- One bent block does two jobs on a toy robot, 120,000 a year in all: four hold mudguards, two hold a crossbar that stops a lifting barrel.
- Its two straight arms meet at 135 degrees. Datum: the knee, where their centre lines cross. Distances run along each arm.
- Block system: 3.8 mm holes on 6.4 mm pitch, 6.4 mm thick, edges 4.4 mm from the centre line.
- Long arm, outer side of the bend: a plate with holes at 5.1, 17.9 and 30.7 mm, and for the mudguards also at 43.5 mm.
- Long arm, inner side: a strip 3.4 mm thick, with holes at 24.3 and 37.1 mm.
- Short arm, outer side: the mudguard, with holes at 5.1, 17.9 and 30.7 mm. On one of each mudguard's two blocks, the hole at 17.9 mm is 5.4 mm wide and gives no grip.
- Short arm, end: the crossbar's face at 35.1 mm, its hole on the centre line.
- The crossbar pulls along the short arm with up to 4 N; beyond that its joint may part, but nothing may break.

Both jobs use the outer edge at the same spacing, so one piece can serve them and one mould makes all 120,000. The neighbours ask for seven hole places on the long arm and five on the short one.

Pegs on the outer edges stand at the first hole and every second one after it. Those on the inner edges stand between them, which meets the strip at 24.3 and 37.1 mm. One more peg at the short arm's tip takes the crossbar. It grips by a split bead of 3.87 mm in a 3.8 mm hole, so an overload pulls it out before the arm suffers.

The block is moulded in ABS, parted at half thickness, and all pegs lie in that plane whatever their heading, so no slide is needed. A 1.2 mm rim runs round the bend as one band, joined by a 1.6 mm web. There is no hole at the knee, which leaves a place for a 2 mm gate post that feeds both arms.

The model, in FreeCAD:

```python
"""Block 135. Seven holes along +x and five on the slant, the knee at the origin."""

import math
import FreeCAD as App
import Part
from FreeCAD import Vector

PITCH = 6.4
THICK = 6.4
EDGE = 4.4  # from the last hole to the edge
HOLE, RING = 3.8, 5.8
BIG_HOLE, BIG_RING = 5.4, 7.4
RIM = 1.2
WEB = 1.6
GATE_POST = 2.0  # stands in the pocket on each face of the web; the sprue meets one end
PEG_L, PEG_TIP_R, PEG_BEAD_W, PEG_ROOT_L, SLOT = 3.1, 0.7, 0.4, 0.5, 0.9
PEG, PEG_WAIST, PEG_ROOT = HOLE + 0.07, 3.5, HOLE + 0.02  # a peg's bead grips, its waist lets the halves spring, its snug root holds it square
PEG_LAND = 1.5  # the root is a diamond pin: snug only on two lands of this width, and cut back to the waist toward the other pegs
DRAFT = 1
KNEE = 0.8 * PITCH  # from the knee of a 135 degree block to the first hole of each arm
SLANT = math.sin(math.radians(45))
PLAY = 0.1


def peg():
    """A split peg along +z with a bead behind its round tip, its root sunk into what carries it. Its lands lie at the ends of its slot, across its row."""
    bead, waist = PEG_L - PEG_TIP_R - PEG_BEAD_W, PEG_WAIST
    shoulder = Vector(PEG / 2, 0, PEG_L - PEG_TIP_R)
    crown = Vector(PEG / 2 - PEG_TIP_R, 0, PEG_L)
    bend = Vector(crown.x + PEG_TIP_R * SLANT, 0, shoulder.z + PEG_TIP_R * SLANT)
    side = Part.makePolygon([crown, Vector(0, 0, PEG_L), Vector(0, 0, -0.3), Vector(waist / 2, 0, -0.3),
                             Vector(waist / 2, 0, bead - 0.3), Vector(PEG / 2, 0, bead), shoulder])
    section = Part.Wire(side.Edges + [Part.Arc(shoulder, bend, crown).toShape()])
    part = Part.Face(section).revolve(Vector(0, 0, 0), Vector(0, 0, 1), 360)

    root_section = [(0, -0.3), (PEG_ROOT / 2, -0.3), (PEG_ROOT / 2, PEG_ROOT_L), (waist / 2, PEG_ROOT_L + 0.2), (0, PEG_ROOT_L + 0.2), (0, -0.3)]
    root = Part.Face(Part.makePolygon([Vector(0, r, z) for r, z in root_section])).revolve(Vector(0, 0, 0), Vector(0, 0, 1), 360)
    lands = root.common(Part.makeBox(2 * PEG, PEG_LAND, 2 * PEG_L, Vector(-PEG, -PEG_LAND / 2, -PEG_L)))

    slot = Part.makeBox(2 * PEG, SLOT, PEG_L, Vector(-PEG, -SLOT / 2, PLAY))
    return part.fuse(lands).cut(slot)


def on_edge(x, y, heading):
    """Where a peg stands on a block's edge, its slot through the block's thickness."""
    return App.Placement(Vector(x, y, 0), App.Rotation(Vector(0, 0, 1), heading) * App.Rotation(Vector(0, 1, 0), 90))


def polygon_face(points):
    return Part.Face(Part.makePolygon(points + points[:1]))


def drafted(lower, upper):
    """A solid with flat sides from one outline at z = 0 to another at half the thickness."""
    low = [Vector(x, y, 0) for x, y in lower]
    high = [Vector(x, y, THICK / 2) for x, y in upper]
    faces = [polygon_face(low), polygon_face(high)]
    for i in range(len(low)):
        j = (i + 1) % len(low)
        faces.append(polygon_face([low[i], low[j], high[j], high[i]]))
    return Part.makeSolid(Part.makeShell(faces))


def cylinders(places, diameter, z, height):
    return [Part.makeCylinder(diameter / 2, height, Vector(x, y, z)) for x, y in places]


def slanted(along, inward):
    return ((inward - along) * SLANT, (inward + along) * SLANT)


long_arm, short_arm = [KNEE + k * PITCH for k in range(7)], [KNEE + k * PITCH for k in range(5)]
end, tip, mitre = long_arm[-1] + EDGE, short_arm[-1] + EDGE, EDGE * math.tan(math.radians(22.5))
pegs = [(a, EDGE, 90) if k % 2 else (a, -EDGE, -90) for k, a in enumerate(long_arm)]
pegs += [(*slanted(a, EDGE), 45) if k % 2 else (*slanted(a, -EDGE), 225) for k, a in enumerate(short_arm)]
pegs += [(end, 0, 0), (*slanted(tip, 0), 135)]
holes = [(a, 0) for a in long_arm] + [slanted(a, 0) for a in short_arm]
big = [(long_arm[3], 0), slanted(short_arm[2], 0)]
small = [h for h in holes if h not in big]
gate = (0, 0)


def long_outline(inset):
    e = EDGE - inset
    return [(mitre, -e), (end - inset, -e), (end - inset, e), (mitre, e)]


def short_outline(inset):
    e = EDGE - inset
    return [slanted(mitre, e), slanted(tip - inset, e), slanted(tip - inset, -e), slanted(mitre, -e)]


def knee_outline(inset):
    e = EDGE - inset
    return [(mitre, EDGE), slanted(mitre, -e), (-e * math.tan(math.radians(22.5)), -e), (mitre, -e)]


# the upper half: two arms and the knee, whose inner corner is drafted as a cone
lean = THICK / 2 * math.tan(math.radians(DRAFT))
long_part, short_part, knee_part = [drafted(f(0), f(lean)) for f in (long_outline, short_outline, knee_outline)]
knee_part = knee_part.cut(Part.makeCone(0, 2 * lean, THICK, Vector(mitre, EDGE, 0)))
half = knee_part.multiFuse([long_part, short_part])
part = half.fuse(half.mirror(Vector(0, 0, 0), Vector(0, 0, 1))).removeSplitter()

# pockets on both faces of the web, around the rings and the gate post
e = EDGE - RIM
corner = e * math.tan(math.radians(22.5))
pocket_outline = [(-corner, -e), (end - RIM, -e), (end - RIM, e), (corner, e), slanted(tip - RIM, e), slanted(tip - RIM, -e)]
pocket = polygon_face([Vector(x, y, 0) for x, y in pocket_outline]).extrude(Vector(0, 0, THICK))
posts = []
for places, diameter in ((small, RING), (big, BIG_RING), ([gate], GATE_POST)):
    posts += cylinders(places, diameter, -1, THICK + 2)
pocket = pocket.cut(posts)
for z in (WEB / 2, -WEB / 2 - THICK):
    part = part.cut(pocket.translated(Vector(0, 0, z)))

part = part.cut(cylinders(small, HOLE, -THICK, 2 * THICK) + cylinders(big, BIG_HOLE, -THICK, 2 * THICK))

one_peg = peg()
result = part.fuse([one_peg.transformed(on_edge(*p).toMatrix()) for p in pegs])
Part.show(result)
```
